Where two sections of an underwater hull meet, this piece holds the plug-in sockets for the cables that cross the joint.

- Datum: the hull's axis, on the aft face of a ring-shaped web. The web is open inside radius 79; a bore of radius 99 surrounds this piece.
- Fixing: two M4 threads in the web at y = ±64, z = 60.
- Up to three M12 panel sockets at y = −36, 0 and 36, z = 60, each with a hexagon and a nut of 14 mm across flats.
- The sockets come with 5 mm leads already on, which can't be threaded through a 12 mm hole with their far plugs fitted.
- Load: a hand pulls on any socket with 50 N.
- Dry inside.
- 48 a year.

The leads decide the shape. Each socket's 12.3 mm hole is open at the bottom through a 6 mm mouth, so the 5 mm lead is laid in sideways and the socket then slid into its hole. The nut spans the mouth.

That leaves only 5.85 mm of metal above each hole, and the middle one is the weak spot. A 50 N pull there, with the screws 128 mm apart, gives 1.6 N m. In 4 mm sheet the stress is about 103 MPa, roughly half the yield of 5052-H32. In 3 mm it would be 182 MPa, close to yield, so 4 mm it is.

The strip is 140 mm long and 24 mm high. Its corners are rounded to 8 mm and so stay inside the 99 mm bore. It's a flat part with no threads, formed by laser cutting alone. Two 4.5 mm holes take the screws.

CAD program (build123d, mm):

```python
"""Cable comb. A socket's lead is laid in through the mouth under its hole.

Drawn flat from the hull's axis: X is the brief's y, Y is its z, and the thickness runs aft from the web's face.
"""

from build123d import *

COMB_T, COMB_HALF, COMB_H, COMB_SCREW_Y, COMB_MOUTH = 4, 70, 24, 64, 6  # thickness, half length, height, screws' distance from the middle, mouth's width
TRUNK_Z = 60
TRUNK_M = 12
LANES = {"port": -36, "middle": 0, "starboard": 36}
CLEARANCE = {2: 2.4, 2.5: 2.9, 3: 3.4, 4: 4.5, 5: 5.5, 6: 6.6}
COMB_SCREWS = [(side * COMB_SCREW_Y, TRUNK_Z) for side in (-1, 1)]

with BuildPart() as comb:
    with BuildSketch():
        with Locations((0, TRUNK_Z)):
            RectangleRounded(2 * COMB_HALF, COMB_H, 8)
        with Locations(*COMB_SCREWS):
            Circle(CLEARANCE[4] / 2, mode=Mode.SUBTRACT)
        with Locations(*[(y, TRUNK_Z) for y in LANES.values()]):
            Circle(TRUNK_M / 2 + 0.15, mode=Mode.SUBTRACT)
            Rectangle(COMB_MOUTH, COMB_H, align=(Align.CENTER, Align.MAX), mode=Mode.SUBTRACT)
    extrude(amount=COMB_T)

result = comb.part
```
